Please design the first bone of a prosthetic finger, knuckle to middle joint; 900 a year. Origin on the knuckle, X outward, Z to the back, in mm.

The knuckle is a fixed 3 mm axle in a bay 14.6 wide, and the segment folds 90° toward the palm. Fully open, it must stop on the hand's lip, a face at X 5.5 above the axle. Under the lip there is room up to Z 4.9, and up to 6.8 over the middle 7.6 mm. The walls beside the bay reach 8 mm from the axle. The next segment hinges on a 3 mm pin at (36, −1), with a tongue 7.4 wide. When open, its round heel, 9 mm in radius, stops on this segment at X 35.2.

Inside run a 1.5 mm steel link, from a second hand axle at (−2.7, −4.1) to a point above the far joint, and over it a 6.4 mm spring, hooked on a 2 mm pin at (6, 2.4). Two 0.8 mm cords, at Y ±2.5, come in at Z −7.3 and −8 and must slide along the palm side. They press the segment together with up to 145 N. Neighbouring fingers are 18.3 apart.

Link, spring and cords all share one finger, so the segment is a hollow shell. Sintered PA12 makes it in one piece, and three cross holes are then reamed in line: free on the knuckle axle, tight on the other two pins.

It is 16.6 mm wide at most, which leaves 1.7 mm to the next finger. The root narrows to 14 mm for the bay, with a 2 mm slot for the link and relief where the link's axle passes. Where the root steps up to full height, two shoulders beside a 7 mm window meet the lip. The window also gives access to the spring's hook. The holes for the hook's pin open in the root's flanks, so the cones that cut their 0.3 mm lead-ins are set there, at Y ±7. Set at ±7.9, as far out as the side panels, they would end at ±7.3 and leave the holes without a lead-in.

The inside is 8 mm wide. A floor from X 11 to 27 carries the cords, with rounded ends where they bend. At the far end two cheeks, about 3.5 mm thick, hold the joint pin. With 3 mm of it in each, that is 145 / (2 × 3 × 3) = 8 MPa.

The model, in build123d:

```python
"""Finger segment."""

from bisect import bisect
from itertools import accumulate
from math import copysign, cos, dist, pi, radians, sin
from typing import NamedTuple
from build123d import *

FAR = 100  # length of a cut that goes right through
GAP = 0.3  # between printed faces that move
STANDING = (Align.CENTER, Align.CENTER, Align.MIN)
PIN_D, SMALL_PIN_D = 3, 2  # ISO 8734 and ISO 2338 dowel pins
TIGHT = -0.05
FREE = 0.05
LEAD_IN = 0.3
BODY_REAR = 14
ROW_AT, ROW_YAW, ROW_ROLL, ROW_PITCH = (86.2, -4.8, 15.6), -4.5, 6, -8  # the crown of the knuckle row
ROW_SWEEP, ROW_DROOP = 2, 2  # it is arched: from the crown each pair of knuckles runs back, and down toward the palm
KNUCKLE_Y, VALLEY_PITCH = (10, 28.3), 19.2  # inner and outer finger of each pair
LIP_X = 5.5
BOSS_R = 8  # the wall round a digit's two axles
THUMB_AT = (55.5, 30, -30.5)
THUMB_YAW = -8
THUMB_PITCH = 58
THUMB_ROLL = 175
FINGER_ENTRY_Z, THUMB_ENTRY = 23, (BODY_REAR, 20.8, 18)
LUG_OUT = 40.2
SWELL_FLAT, SWELL_H = 5, 15  # for the sides of the hand at the wrist; without effect on this segment
BACK_Z, CROWN_Z, BELLY_Z = 8, 8.2, -7.8
FIRST_ROWS = [  # share of the length, x from there, half width, belly, back, fullness
    (0, 2, 7.7, BELLY_Z, BACK_Z, (5.5, 4)),
    (0, 11, 8.3, BELLY_Z, CROWN_Z, 3.6),
    (0.5, 3, 8.3, BELLY_Z, CROWN_Z, 3.5),
    (1, -5, 8.2, BELLY_Z, CROWN_Z, 3.5),
    (1, 1, 7.5, BELLY_Z, BACK_Z, 3.5),
    (1, 6, 5.8, -7, 7, 3.5),
]
ROOT_R, ROOT_W, HUB_R = 6.5, 14, 3.1
SHOULDER_Z, WINDOW_W = 4.6, 7  # beside its window the root steps down, and the segment's shoulders butt on the lip
FORK_W, FORK_R, FLOOR_Z, GROOVE_Z, ROOF_Z, FLOOR_FROM, FLOOR_SHORT = 8, 5.5, -5.7, -6.6, 6.9, 11, 9
JOINT_Z, SEAM_BACK, SEAM_R = -1, 0.8, 9
PANEL_FROM, PANEL_Y, PANEL_W = 11, 7.9, 6.5
AXLE_ANGLE = -123
LINK_SLOT = 2
SPRING_PIN, WINDOW_TO = (6, 2.4), 7.8
CORD_Y = 2.5
FINGER_SWEEP, THUMB_SWEEP = 90, 55
FINGER_BEND, THUMB_BEND = 17, 2  # of the tip segment, with the digit open
SLIM = 0.88  # the little finger's share of the others' width


class Digit(NamedTuple):
    seat: Location
    length: float  # knuckle to middle joint
    tip: float  # middle joint to the edge of the grip tip
    girth: float
    bend: float
    sweep: float
    pose: float
    entry: tuple  # where its cord enters the body
    lead: float = -CORD_Y  # the side on which its cord comes in
    doubled: bool = False  # its cord runs round a sheave in the tip and back to the body


def twist(share):
    return Rot(Z=ROW_YAW * share) * Rot(X=ROW_ROLL * share)


ROW = Pos(ROW_AT) * twist(1) * Rot(Y=ROW_PITCH)
PAIR = {side: ROW * Rot(Z=side * ROW_SWEEP) * Rot(X=-side * ROW_DROOP) for side in (1, -1)}
KNUCKLES = {side: [PAIR[side] * Pos(Y=side * y) for y in KNUCKLE_Y] for side in PAIR}
THUMB = Pos(THUMB_AT) * Rot(Z=THUMB_YAW) * Rot(Y=THUMB_PITCH) * Rot(X=THUMB_ROLL)
DIGITS = {
    "index": Digit(KNUCKLES[1][1], 36, 22, 1, FINGER_BEND, FINGER_SWEEP, 24, (BODY_REAR, -0.7, FINGER_ENTRY_Z), doubled=True),
    "middle": Digit(KNUCKLES[1][0], 41, 22, 1, FINGER_BEND, FINGER_SWEEP, 32, (BODY_REAR, -4.1, FINGER_ENTRY_Z)),
    "ring": Digit(KNUCKLES[-1][0], 36, 22, 1, FINGER_BEND, FINGER_SWEEP, 26, (BODY_REAR, -7.5, FINGER_ENTRY_Z), lead=CORD_Y),
    "little": Digit(KNUCKLES[-1][1], 32, 18, SLIM, FINGER_BEND, FINGER_SWEEP, 25, (BODY_REAR, -7.5, FINGER_ENTRY_Z), lead=CORD_Y),
    "thumb": Digit(THUMB, 36, 18, 1, THUMB_BEND, THUMB_SWEEP, 21, THUMB_ENTRY, doubled=True),
}


def polar(radius, angle, about=(0, 0)):
    return about[0] + radius * cos(radians(angle)), about[1] + radius * sin(radians(angle))


def xz(point, y=0):
    return Vector(point[0], y, point[1])


def section(x, y0, y1, z0, z1, fullness, mid=None, share=0, valley=0, drop=0, swell=0, count=8):
    """A rounded outline across X: fullness 2 is an ellipse, 6 nearly square; (back, palm) if they differ. Valleys run between the knuckles."""
    mid = (z0 + z1) / 2 if mid is None else mid
    points = []
    for quarter in range(4):
        fine, power = [], 2 / (fullness[quarter // 2] if isinstance(fullness, tuple) else fullness)
        for k in range(201):
            c, s = (round(v, 12) for v in polar(1, 90 * (quarter + k / 200)))
            y = (y0 + y1) / 2 + (y1 - y0) / 2 * copysign(abs(c) ** power, c)
            z = ((z1 if s > 0 else z0) - mid) * abs(s) ** power
            if s > 0 and abs(y - ROW_AT[1]) < 1.5 * VALLEY_PITCH:
                z -= valley * cos(pi * (y - ROW_AT[1]) / VALLEY_PITCH) ** 2
            z -= drop * abs(c) ** (2 * power)
            y += swell * (copysign(LUG_OUT, c) - y) * cos(pi / 2 * min(max((abs(mid + z) - SWELL_FLAT) / (SWELL_H - SWELL_FLAT), 0), 1)) ** 2
            fine.append((y, z))
        run = [0, *accumulate(map(dist, fine, fine[1:]))]
        for k in range(count):
            i = bisect(run, at := run[-1] * k / count) - 1
            a, b = Vector(0, *fine[i]), Vector(0, *fine[i + 1])
            points.append(a + (b - a) * ((at - run[i]) / (run[i + 1] - run[i])))
    rim = Edge.make_spline(points, periodic=True, parameters=list(range(len(points) + 1)))
    return Face(Wire([rim])).moved(Pos(x, 0, mid) * twist(share))


def sculpt(rows, count=6):
    """A smooth solid along X through rows."""
    with BuildPart() as solid:
        loft([section(*row, count=count) for row in rows])
    return solid.part


def rod(start, end, diameter):
    start, end = Vector(start), Vector(end)
    return Solid.make_cylinder(diameter / 2, (end - start).length, Plane(start, z_dir=end - start))


def lead_in(mouth, inward, diameter, over=0.5):
    return Solid.make_cone(diameter / 2 + LEAD_IN + over, diameter / 2 - LEAD_IN, over + 2 * LEAD_IN, Plane(mouth, z_dir=inward).offset(-over))


def pin_hole(point, diameter, half, stock):
    """A hole along Y, with a lead-in on each flank."""
    return cross_hole(point, diameter - stock).fuse(*(lead_in(xz(point, side * half), (0, -side, 0), diameter) for side in (1, -1)))


def cross_hole(point, diameter):
    return rod(xz(point, -FAR / 2), xz(point, FAR / 2), diameter)


def slab(x0, x1, y0, y1, z0, z1):
    return Solid.make_box(x1 - x0, y1 - y0, z1 - z0, Plane((x0, y0, z0)))


def root_width(girth):
    return round(ROOT_W * girth, 1)


def limb(rows, length, girth):
    return sculpt([(share * length + x, -half * girth, half * girth, z0, z1, fullness) for share, x, half, z0, z1, fullness in rows])


def first_holes(length, girth):
    """Place and diameter of the holes for the knuckle axle, the joint pin and the spring's pin, and how far from the middle their lead-ins are set."""
    return [((0, 0), PIN_D + FREE, root_width(girth) / 2), ((length, JOINT_Z), PIN_D + TIGHT, FIRST_ROWS[-2][2] * girth), (SPRING_PIN, SMALL_PIN_D + TIGHT, root_width(girth) / 2)]


length = DIGITS["index"].length
girth = 1
stock = 0

with BuildPart() as segment:
    add(limb(FIRST_ROWS, length, girth))
    with BuildSketch(Plane.XZ):
        joint = (length, JOINT_Z)
        Polygon((LIP_X, -10), (length - 12, -10), polar(FORK_R - 0.1, -70, joint), (length + 4, JOINT_Z), (length + 4, 10), (LIP_X, 10), align=None)
        with Locations(joint):
            Circle(FORK_R)
        Circle(BOSS_R + GAP, mode=Mode.SUBTRACT)
    extrude(amount=FAR / 2, both=True, mode=Mode.INTERSECT)

    # the hollow front edge, against which the tip segment opens
    with BuildPart(mode=Mode.SUBTRACT):
        with Locations((length - SEAM_BACK + SEAM_R, 0, JOINT_Z)):
            Cylinder(SEAM_R, 12, align=STANDING)
        add(cross_hole(joint, 2 * FORK_R), mode=Mode.SUBTRACT)

    # the root, relieved where the link's axle passes
    for radius, width in ((SHOULDER_Z, root_width(girth)), (ROOT_R, WINDOW_W)):
        with BuildSketch(Plane.XZ):
            Circle(radius)
            Polygon((0, 0), polar(11, -35), (9, ROOT_R), (LIP_X, ROOT_R), (LIP_X, SHOULDER_Z), (0, SHOULDER_Z), align=None)
            Polygon((0, 0), polar(12, AXLE_ANGLE - 28), (-6, -12), (6, -12), polar(12, AXLE_ANGLE + FINGER_SWEEP + 22), align=None, mode=Mode.SUBTRACT)
            Circle(HUB_R)
        extrude(amount=width / 2, both=True)

    # the room for link, spring and cords, with a window over the spring's pin
    with BuildSketch(Plane.XZ):
        Polygon((WINDOW_TO, -10), (FLOOR_FROM, -10), (FLOOR_FROM, FLOOR_Z), (length - FLOOR_SHORT, FLOOR_Z), (length - FLOOR_SHORT, -10), (length + 8, -10),
                (length + 8, ROOF_Z), (WINDOW_TO, ROOF_Z), align=None)
        fillet(vertices().filter_by_position(Axis.Y, FLOOR_Z - 0.1, FLOOR_Z + 0.1), 1.5)
    extrude(amount=FORK_W / 2, both=True, mode=Mode.SUBTRACT)
    add(slab(HUB_R + 0.5, WINDOW_TO, -WINDOW_W / 2, WINDOW_W / 2, -10, 10), mode=Mode.SUBTRACT)
    with BuildSketch(Plane.XZ):
        Polygon((-8, 0.4), (-8, -8), (8, -8), (8, GROOVE_Z), (length, GROOVE_Z), (length, 0.4), align=None)
    extrude(amount=LINK_SLOT / 2, both=True, mode=Mode.SUBTRACT)
    add([pin_hole(at, diameter, half, stock) for at, diameter, half in first_holes(length, girth)], mode=Mode.SUBTRACT)

    # a shallow tapered panel on each flank
    for side in (1, -1):
        with BuildSketch(Plane.XZ.offset(side * PANEL_Y * girth)):
            Polygon((PANEL_FROM, -PANEL_W / 2), (length - 5, JOINT_Z - PANEL_W / 4), (length - 5, JOINT_Z + PANEL_W / 4), (PANEL_FROM, PANEL_W / 2), align=None)
            fillet(vertices(), 1)
        extrude(amount=side * 2, mode=Mode.SUBTRACT)

result = segment.part
```
